A climbing robot's flipper is an aluminium frame that a steel shaft swings, and this part carries the torque from one to the other: up to 140 Nm, where a clutch slips, back and forth and with shocks. The shaft ends in a hexagon 17.02 mm across flats with its corners turned off at 19.4 mm; measured inward from its end face, the frame can be cut to receive the part to a depth of 21 mm, inside a round boss of 41 mm, and a thrust face follows at 23.5 mm: a shim, picked at assembly, on the flange of a bush that turns with the track's wheel. It needs 0.3 mm of play. There must be no free movement in the joint, mud and water reach it, and the need is 200 a year.

Set straight into the aluminium, the hexagon would press on it with about 154 MPa at 140 Nm, and reversing shocks would hammer it loose. A steel hub spreads that load over larger flats.

Its outside is a 26 mm square with corners of 4.3 mm radius, which an end mill can match in the frame. Each flat is 17.4 mm wide, and with half of every flat pressing over the 20.7 mm that a chamfer leaves of the 21, the aluminium sees about 67 MPa. The steel round the hexagon sees about 141. The thinnest wall, at the hexagon's corners, is 3.2 mm between the chamfers, and the square's corners still lie inside the 41 mm boss.

To leave no free movement, the square is 0.02 mm larger than its seat, and the hexagon 0.02 mm smaller than the shaft. The length is 23.5 - 0.3 = 23.2 mm. It is milled and drilled from square bar of 42CrMo4, broached, chamfered, and blackened.

Sharp ends would shave off the 0.01 mm a side that makes each fit tight. So it has a 0.3 mm chamfer round the square at z = 0, the end that enters the frame first, and another round the hexagon's mouth at the far end, where the shaft enters; they raise the pressures by less than 2%. Blackening alone does not keep rust off in mud and water, so both fits are put together with waterproof grease, which also coats the 2.2 mm that stand out of the frame.

The part in CadQuery (millimetres):

```python
"""Flipper hub. z inward from the shaft's end."""

import math

import cadquery as cq

SHAFT_HEX = 17
SHAFT_END = 238
HUB_SQUARE = 26
HUB_CORNER = 4.2
HUB_TIGHT = 0.02  # both fits are put together with waterproof grease
HUB_LEAD = 0.3  # chamfers that lead the hub into the frame, and the shaft into the hub
BUSH_Y, SHIM_T, END_PLAY = 213.5, 1, 0.3  # shims of 0.3 to 1.5 on the bushes' flanges are picked to leave each hub that play


def hexagon(flats, start, end):
    return (
        cq.Workplane("XY", origin=(0, 0, start))
        .polygon(6, flats / math.cos(math.pi / 6))
        .extrude(end - start)
    )


HUB_L = SHAFT_END - BUSH_Y - SHIM_T - END_PLAY

hub = (
    cq.Workplane("XY")
    .box(HUB_SQUARE + HUB_TIGHT, HUB_SQUARE + HUB_TIGHT, HUB_L, centered=(True, True, False))
    .edges("|Z")
    .fillet(HUB_CORNER + 0.1)
    .faces("<Z")
    .edges()
    .chamfer(HUB_LEAD)
    .cut(hexagon(SHAFT_HEX, 0, HUB_L))
    .faces(">Z")
    .wires(cq.selectors.LengthNthSelector(0))
    .edges()
    .chamfer(HUB_LEAD)
)

result = hub
```
